In the plastic top case of a servo, the upper end of a fixed gear pin needs firm support. The pin is ground to 1.5 mm and reaches 2.0 mm above the case's inner face, which is the datum. It must slide in when the case is lowered over the finished gear train. The case offers a blind hole, 3.5 mm in diameter and 1.9 mm deep, with a 0.3 mm chamfer at its mouth and a relief for the pin beyond it. At stall the pin pushes sideways with about 50 N. A steel gear turning on the pin at up to 266 rpm can rub against the underside of this part, in grease. It must not touch the case. 100,000 pieces a year are needed.

Brass runs well against a greased steel gear and turns quickly from bar, so C360 is the choice. The outside is 3.53 mm, for a 0.03 mm press into the case.

The length is 2.0 mm in a 1.9 mm hole. The bush therefore stands 0.1 mm proud, and the gear rubs on brass instead of plastic. It also spreads the pin's load: 50 / (3.5 x 1.3 mm between the chamfers) = 11 MPa on the case, less than half of what a bare 1.5 mm pin would give over the same length.

The bore is reamed to 1.51 mm. That play of 0.01 mm lets the pin slide in but keeps the gear centres close. A 0.3 mm chamfer at the lower mouth catches the pin when the case comes down, since nobody can see it then. The upper outside edge has the same chamfer, to start the press straight.

CAD program (CadQuery, mm):

```python
"""Pin bush, the way up it sits in the case; z = 0 is its lower face, 0.1 below the case's inner face."""

import cadquery as cq

LEAD_IN = 0.3
BREAK = 0.1
MIDDLE_PIN_D = 1.5
PIN_PLAY = 0.01
MIDDLE_BORE = MIDDLE_PIN_D + PIN_PLAY
BUSH_D, BUSH_L, BUSH_PRESS = 3.5, 2.0, 0.03

BORE_EDGE = cq.selectors.RadiusNthSelector(0)
OUTER_EDGE = cq.selectors.RadiusNthSelector(-1)

bush = (
    cq.Workplane("XY")
    .circle((BUSH_D + BUSH_PRESS) / 2)
    .circle(MIDDLE_BORE / 2)
    .extrude(BUSH_L)
    .faces("<Z").edges(OUTER_EDGE).chamfer(BREAK)
    .faces(">Z").edges(OUTER_EDGE).chamfer(LEAD_IN)
    .faces(">Z").edges(BORE_EDGE).chamfer(BREAK)
    .faces("<Z").edges(BORE_EDGE).chamfer(LEAD_IN)
)

result = bush
```
